A motor's rear casting runs at nearly 100 °C, and the electronics box bolted behind it should stay near 65 °C. Design the ring that parts them and seals the joint to IP66.

Datum: the casting's flat face, with (across, up) from the axis, seen from the front.

- Casting: 79.5 mm square, with two 3 mm holes, 4.5 deep, at (37, 23.3) and (-23.3, 37).
- Box: the same square, its sides bevelled by 2.65 over 14.5. Its opening is 63 square, with corners rounded by 4.5 and bays reaching 35.5 from the axis in both sides and the floor, 30 wide at their bottoms; rails fill the side bays from 9 to 22 up. It has its own gasket rebate, 3.2 wide and 1.2 deep. It must fit one way up.
- Gaskets: one on each face, 2.3 wide and 1.5 thick, following the opening.
- Four M3 screws clamp the stack at (±33.6, ±35.6), with at most 4 mm between casting and box.

Quantity: 3,000 a year.

A plastic ring does the insulating. PBT with 30% glass stays stiff under the screws at this temperature, and moulding gives the lugs and pegs in one shot.

It is 3 mm thick. The land outside the gasket is about 1,000 mm², so at 0.3 W/mK it passes about 0.1 W/K, or 3.5 W at 35 K.

The box already has a rebate, so only the face toward the casting gets one, 3.2 by 1.2 mm. It squeezes that gasket by 20% and leaves 1.8 mm of ring beneath.

Lugs at the corners reach 3.7 mm into the box with 0.2 mm of play. They centre it and keep the gasket from creeping inward. A 16 mm lug in the floor's bay has no matching bay in the roof, so the box fits one way up. Two tapered pegs, 2.8 mm at the root and not opposite each other, do the same at the casting. The screw holes are 3.6 mm.

The part in FreeCAD (millimetres):

```python
"""Thermal break. Keeps the motor's heat out of the box; pegs locate it on the casting, and its lugs hold a gasket on each side"""

import math

import FreeCAD as App
import Part
from FreeCAD import Vector

BREAK_T = 3
CLEAR = {2.5: 2.9, 3: 3.4, 4: 4.5}
EDGE_R = 0.8
BOX_W = 79.5
BOX_CORNER, BOX_SIDE = 37.1, 25.3  # the bevels of the sides
ROOM, ROOM_WIDE, BAY_HALF, ROOM_R = 31.5, 35.5, 15, 4.5
BOX_SCREW = (33.6, 35.6)
PEGS = [(37, 23.3), (-23.3, 37)]
PEG_D = 2.8
PEG_L = 3.5
REBATE_W, REBATE = 3.2, 1.2  # the squeezed gasket has room to spread
LIP_PLAY = 0.2
LIP_T = 2
LUG_FROM, LUG_KEY, LUG_H, LUG_DRAFT = 22, 16, 3.7, 3


def corners(u, v):
    return [(u, v), (-u, v), (-u, -v), (u, -v)]


def outline(points, z=0.0):
    """A closed outline; a third number is that corner's radius."""
    bends = []
    for i, p in enumerate(points):
        corner = Vector(p[0], p[1], z)
        if len(p) < 3:
            bends.append((corner, None, corner))
            continue
        last, following = points[i - 1], points[(i + 1) % len(points)]
        back = (Vector(last[0], last[1], z) - corner).normalize()
        ahead = (Vector(following[0], following[1], z) - corner).normalize()
        half = back.getAngle(ahead) / 2
        length = p[2] / math.tan(half)
        middle = (back + ahead).normalize() * (p[2] / math.sin(half) - p[2])
        bends.append((corner + back * length, corner + middle, corner + ahead * length))
    edges = []
    for i, (start, middle, end) in enumerate(bends):
        edges.append(Part.LineSegment(bends[i - 1][2], start).toShape())
        if middle is not None:
            edges.append(Part.Arc(start, middle, end).toShape())
    return Part.Wire(edges)


def box_outline():
    half = BOX_W / 2
    side = [(BOX_CORNER, -half, EDGE_R), (half, -BOX_SIDE), (half, BOX_SIDE), (BOX_CORNER, half, EDGE_R)]
    return Part.Face(outline(side + [(-p[0], -p[1], *p[2:]) for p in side]))


def box_room(grow=0.0):
    """The inside: square, with a bay for the leads in each side and one in the floor"""
    root, r = BAY_HALF + ROOM_WIDE - ROOM, ROOM_R
    bay = [(ROOM, -root, r), (ROOM_WIDE, -BAY_HALF, r), (ROOM_WIDE, BAY_HALF, r), (ROOM, root, r), (ROOM, ROOM, r)]
    room = Part.Face(
        outline([*bay, (-ROOM, ROOM, r), *[(-u, -v, r) for u, v, _ in bay], *[(v, -u, r) for u, v, _ in bay]])
    )
    return room.makeOffset2D(grow) if grow else room


def box_lugs(inset=0.0, z=0.0):
    """Where the lip rises into the box: at the corners to centre it, and in the floor's bay so that it goes on one way up"""
    start = LUG_FROM + inset
    outer = ROOM - LIP_PLAY - inset
    inner = ROOM - LIP_PLAY - LIP_T + inset
    outer_r = ROOM_R - LIP_PLAY - inset
    inner_r = ROOM_R - LIP_PLAY - LIP_T + inset
    lug = [
        (start, inner),
        (inner, inner, inner_r),
        (inner, start),
        (outer, start),
        (outer, outer, outer_r),
        (start, outer),
    ]
    lugs = []
    for _ in range(4):
        lugs.append(outline(lug, z))
        lug = [(-p[1], p[0], *p[2:]) for p in lug]
    half = LUG_KEY / 2 - inset
    low = -ROOM_WIDE + LIP_PLAY + inset
    high = -ROOM_WIDE + LIP_PLAY + LIP_T - inset
    lugs.append(outline([(-half, low), (half, low), (half, high), (-half, high)], z))
    return lugs


def box_lug_solids():
    inset = LUG_H * math.tan(math.radians(LUG_DRAFT))
    feet = box_lugs(0, -BREAK_T)
    tips = box_lugs(inset, -BREAK_T - LUG_H)
    return [Part.makeLoft([foot, tip], True, True) for foot, tip in zip(feet, tips)]


frame = box_outline().extrude(Vector(0, 0, -BREAK_T))
frame = frame.cut(box_room(-LIP_PLAY - LIP_T).extrude(Vector(0, 0, -BREAK_T)))
frame = frame.cut(box_room(REBATE_W).extrude(Vector(0, 0, -REBATE)))
lugs = [Part.Face(lug).extrude(Vector(0, 0, -REBATE)) for lug in box_lugs()]
pegs = [Part.makeCone(PEG_D / 2, PEG_D / 2 - 0.1, PEG_L, Vector(u, v, 0)) for u, v in PEGS]
frame = frame.multiFuse(lugs + box_lug_solids() + pegs).removeSplitter()
for u, v in corners(*BOX_SCREW):
    frame = frame.cut(Part.makeCylinder((CLEAR[3] + 0.2) / 2, BREAK_T, Vector(u, v, -BREAK_T)))

result = frame
Part.show(result)
```
